The front half of a robot's top cover must come off forward while the arm stays in place, and keep dust and drips from the electronics.

Datum: the arm's axis, at the height of two side ledges; y ahead, in mm.
- Ledges from x = ±90 outward: level to y = 81, then 45° down to (193, −112), on to (203, −135), then upright to −149.5. Foam and spacers hold the cover 1 above them.
- M4 threads at x = ±98: y = 55, and 30 up the slope from its lower end.
- Arm foot: 126 across. The rear cover meets this one at y = 0. Foam on the arm's deck, level with the ledges, seals 8 wide round the foot and 10 to each side of the seam; foam on the panel below seals the front edge.
- Beacon, M22, at (−128, 52), where the ledge has a 32 hole for its thread and nut, ringed by foam 45 across; aerial, M12, at (−57, 63).
- Lidar seat, 82 up the slope: M4 screws at x = ±36, and an opening of at least 40 for plugs.
- Speaker behind the slope: vent membrane 38 × 76 at x = −70, 90 up.
- Fender plates, which rise past the ledges, with their inner faces at x = ±155.
- 60 a year.

Sixty covers a year do not pay for a forming tool, and the ledges already have the profile of a folded sheet. So this is one piece of 2 mm 5052, laser cut, bent three times and powder coated. The first bend is 45°, the other two a little over 20° each, and all follow the ledges 1 mm above them.

The rear edge is notched to a 64 mm radius, 1 mm clear of the arm's foot. With the seam at the arm's axis, the notch is half a circle, and the cover slides away forward once it is lifted 20 mm, which brings the beacon's thread out of the ledge.

The cover is 210 mm wide, except on the level part, where it widens to 304 mm to carry the beacon. Four 5 mm holes take the fixing screws. A 44 mm hole passes the lidar's plugs. Seven slots of 28 × 4 mm let the speaker out and leave the membrane a glued rim of 5 to 6 mm.

The part in FreeCAD (millimetres):

```python
"""Front cover, in the robot's frame: x right, y ahead, z up. The brief's datum lies at y = 125, z = 450."""

import math
import FreeCAD as App
import Part
from FreeCAD import Vector

TUB_TOP = 300
DECK_Z = 450
SHEET = 2
BEND_R = 2.5
COVER_X, COVER_SEAM = 105, 125  # the covers part at the arm's axis, so that each comes off past it
ROOF = [(206, DECK_Z), (318, 338), (328, 315), (328, TUB_TOP)]  # y and z of the bends under the white covers
WING = [(COVER_X, 52), (174, 56), (174, 72), (152, 92), (152, 201), (COVER_X, 201)]
LEDGE_HOLE = (128, 182)
COVER_SCREW_X = 98
COVER_SCREW_Y = 180
COVER_SCREW_UP = 30
BEACON_Y = 177
PANEL_HOLE = 22.3
WHIP_AT = (-57, 188)
LIDAR_Y = 262
SEAL_GAP = 1
SKIN = SEAL_GAP + SHEET
SKIN_Z = DECK_Z + SKIN
SPEAKER_X, SPEAKER_UPS = -70, range(60, 121, 10)
ARM_Y = COVER_SEAM
FOOT_D = 126
CLEAR = {4: 4.5}


def on_top(x, y):
    return App.Placement(Vector(x, y, SKIN_Z), App.Rotation())


def on_slope(x, up, lift=0):
    """On the front slope, so far up from its lower bend."""
    slope = App.Placement(Vector(x, *ROOF[1]), App.Rotation(Vector(1, 0, 0), -45))
    return slope * App.Placement(Vector(0, -up, lift), App.Rotation())


def raised(path, by):
    """The same section, so much further to its left."""
    points = [Vector(0, y, z) for y, z in path]
    ways = [(b - a).normalize() for a, b in zip(points, points[1:])]
    lefts = [Vector(0, -way.z, way.y) for way in ways]
    return [p + (a + b) * (by / (1 + a.dot(b)))
            for p, a, b in zip(points, [lefts[0]] + lefts, lefts + [lefts[-1]])]


def outline(points, radii):
    """A closed face, with each corner rounded to its radius."""
    corners = []
    for i, (p, r) in enumerate(zip(points, radii)):
        if not r:
            corners.append((p, None, p))
            continue
        u = (points[i - 1] - p).normalize()
        v = (points[(i + 1) % len(points)] - p).normalize()
        half_angle = u.getAngle(v) / 2
        reach = r / math.tan(half_angle)
        middle = p + (u + v).normalize() * (r / math.sin(half_angle) - r)
        corners.append((p + u * reach, middle, p + v * reach))
    edges = []
    for i, (start, middle, end) in enumerate(corners):
        if middle is not None:
            edges.append(Part.Arc(start, middle, end).toShape())
        edges.append(Part.LineSegment(end, corners[(i + 1) % len(corners)][0]).toShape())
    return Part.Face(Part.Wire(edges))


def hole(place, d):
    """Through the sheet, from its outer face."""
    return Part.makeCylinder(d / 2, SHEET + 2, Vector(0, 0, -SHEET - 1)).transformed(place.toMatrix())


def slot(place, length, width):
    """Round-ended, with the overall length along the place's x."""
    x, y, z = (length - width) / 2, width / 2, -3
    wire = Part.Wire([
        Part.LineSegment(Vector(-x, -y, z), Vector(x, -y, z)).toShape(),
        Part.Arc(Vector(x, -y, z), Vector(x + y, 0, z), Vector(x, y, z)).toShape(),
        Part.LineSegment(Vector(x, y, z), Vector(-x, y, z)).toShape(),
        Part.Arc(Vector(-x, y, z), Vector(-x - y, 0, z), Vector(-x, -y, z)).toShape(),
    ])
    return Part.Face(wire).extrude(Vector(0, 0, 4)).transformed(place.toMatrix())


FRONT_COVER_SCREWS = [place for x in (-COVER_SCREW_X, COVER_SCREW_X)
                      for place in (on_top(x, COVER_SCREW_Y), on_slope(x, COVER_SCREW_UP, SKIN))]
LIP = (ROOF[-1][0], TUB_TOP + 0.5)
FRONT_COVER = [(COVER_SEAM + 0.5, DECK_Z), *ROOF[:-1], LIP]
BEACON_FACE = on_top(-LEDGE_HOLE[0], BEACON_Y)
LIDAR_UP = (ROOF[1][0] - LIDAR_Y) * math.sqrt(2) + SKIN
LIDAR_SLOPE = on_slope(0, LIDAR_UP, SKIN)
LIDAR_SEAT_SCREWS = [on_slope(x, LIDAR_UP, SKIN) for x in (-36, 36)]


def bent(path, start, end):
    near, far = raised(path, SEAL_GAP), raised(path, SKIN)
    bends = len(path) - 2
    radii = [0] + [BEND_R] * bends + [0, 0] + [BEND_R + SHEET] * bends + [0]
    section = outline(near + far[::-1], radii)
    return section.translated(Vector(start, 0, 0)).extrude(Vector(end - start, 0, 0))


def cover(path):
    half = [(COVER_X, -400), *WING, (COVER_X, 400)]
    points = [Vector(x, y, 0) for x, y in half] + [Vector(-x, y, 0) for x, y in half[::-1]]
    plan = outline(points, [3] * len(points)).extrude(Vector(0, 0, 600))
    return bent(path, -200, 200).common(plan).cut(hole(on_top(0, ARM_Y), FOOT_D + 2))


def make_front_cover():
    cuts = [hole(BEACON_FACE, PANEL_HOLE), hole(on_top(*WHIP_AT), 12.3)]
    cuts += [hole(place, 5) for place in FRONT_COVER_SCREWS]
    cuts += [hole(place, CLEAR[4]) for place in LIDAR_SEAT_SCREWS]
    cuts.append(hole(LIDAR_SLOPE, 44))
    cuts += [slot(on_slope(SPEAKER_X, up, SKIN), 28, 4) for up in SPEAKER_UPS]  # a membrane shuts them
    return cover(FRONT_COVER).cut(cuts)


result = make_front_cover()
Part.show(result)
```
